The wiring space in a robot's foot is open underneath and has to be closed before the foot is bolted to its pedestal.
- Recess in the foot: 146.6 × 110.6 mm with fully rounded ends, 4.2 mm deep from the mounting plane.
- Eight M3 threads in the recess's floor, at (±23, ±50) and (±62, ±23) mm from its centre.
- Between recess and part lies a gasket of soft rubber, 0.8 mm thick when squeezed.
- Nothing, screw heads included, may reach the mounting plane, or the foot would rock.
- IP54, indoors, up to 40 °C. It carries no load but the gasket's pressure.
- It comes off when the wiring is serviced. One foot per robot, 300 robots a year.

What decides this part is the depth: 4.2 mm less 0.8 for the gasket leaves 3.4. I take 2.5 mm sheet, so its outer face lies 0.9 inside the mounting plane. An M3 button or cap head would stick out past that, so the screws are countersunk. Their heads go 1.9 deep at most and still leave metal under them.

The outline is laser cut from 5052, 146 × 110 with round ends, 0.3 clear of the recess all round. The eight holes are drilled and countersunk afterwards, and the plate is painted. Neighbouring screws are 46 to 47 mm apart all the way round, so they press the soft gasket evenly and the plate needs no ribs or folded rim.

The model, in build123d:

```python
"""Floor cover, as it sits in the foot: z = 0 is its outer face, 0.9 mm above the mounting plane, and the gasket lies on top, at z = 2.5."""

from build123d import *

CLEAR = {2: 2.4, 2.5: 2.9, 3: 3.4, 4: 4.5}
SUNK_HEAD = 2.24  # ISO 10642, times the thread
FLOOR_L = 146
FLOOR_W = 110
FLOOR_T = 2.5
FLOOR_HOLES = [(u * x, v * y) for x, y in ((23, 50), (62, 23)) for u in (-1, 1) for v in (-1, 1)]


def facing(z, way, points):
    """Places at height z whose normals point up (1) or down (-1), out of the metal."""
    return [Plane((x, y, z), x_dir=(1, 0, 0), z_dir=(0, 0, way)).location for x, y in points]


def drilled(places, d, depth):
    with Locations(*places):
        Cylinder(d / 2, depth, align=(Align.CENTER, Align.CENTER, Align.MAX), mode=Mode.SUBTRACT)


def countersunk(places, m, depth):
    above = [place * Pos(0, 0, 1) for place in places]
    drilled(above, CLEAR[m], depth + 1)
    with Locations(*above):
        Cone(m / 2, SUNK_HEAD * m / 2 + 1, (SUNK_HEAD - 1) * m / 2 + 1, align=(Align.CENTER, Align.CENTER, Align.MAX), mode=Mode.SUBTRACT)


def floor_sheet(thickness, opening=None):
    with BuildPart() as part:
        with BuildSketch():
            SlotOverall(FLOOR_L, FLOOR_W)
            with Locations(*FLOOR_HOLES):
                Circle(CLEAR[3] / 2, mode=Mode.SUBTRACT)
            if opening:
                SlotOverall(*opening, mode=Mode.SUBTRACT)
        extrude(amount=thickness)
    return part.part


with BuildPart() as part:
    add(floor_sheet(FLOOR_T))
    countersunk(facing(0, -1, FLOOR_HOLES), 3, FLOOR_T)

result = part.part
```
